A small robot has a formed ABS cover at each end, and this part holds it to the stiff end plate of the chassis. Two sit behind each cover, four to a robot, so 240 a year.

The plate's outer face is the datum. The cover's flat inner face runs parallel to it, 33 mm away. An M4 screw comes from inside the chassis through the plate and reaches 7.2 mm past the datum. No fastener may show on the cover's outside.

The cover weighs about 0.2 kg and gets kicked now and then. Expect rain and road salt.

Nothing may show outside, so the part is bonded to the cover and screwed from behind. I make it of ABS like the cover, because the two then join with solvent. At 240 a year it is printed.

It is a 16 mm post, 33 mm long, on a 30 mm flange. The flange gives 707 mm² of bond, about three and a half times the post's own end. A 45 degree cone joins the two, so a kick doesn't peel the flange at a sharp corner. Printed flange down, the shape only narrows upward and needs no support.

A 5 mm hole, 11 mm deep, takes an 8 mm brass insert, since a thread in ABS would wear with each removal. The 7.2 mm of screw ends inside it.

The part in OpenSCAD (millimetres):

```openscad
// Nose boss.

$fn = 96;

WALL = 3;  // formed panels
INSERT_D = 5;
INSERT_L = 8;
NOSE_DEPTH = 36;

eps = 0.01;

// z = 0 bears on the bulkhead, the flange is bonded into the nose
module boss() {
    depth = NOSE_DEPTH - WALL;
    difference() {
        rotate_extrude()
            polygon([
                [0, -depth], [15, -depth], [15, 2 - depth],
                [8, 9 - depth], [8, 0], [0, 0]
            ]);
        translate([0, 0, -(INSERT_L + 3)])
            cylinder(d = INSERT_D, h = INSERT_L + 3 + eps);
    }
}

boss();
```
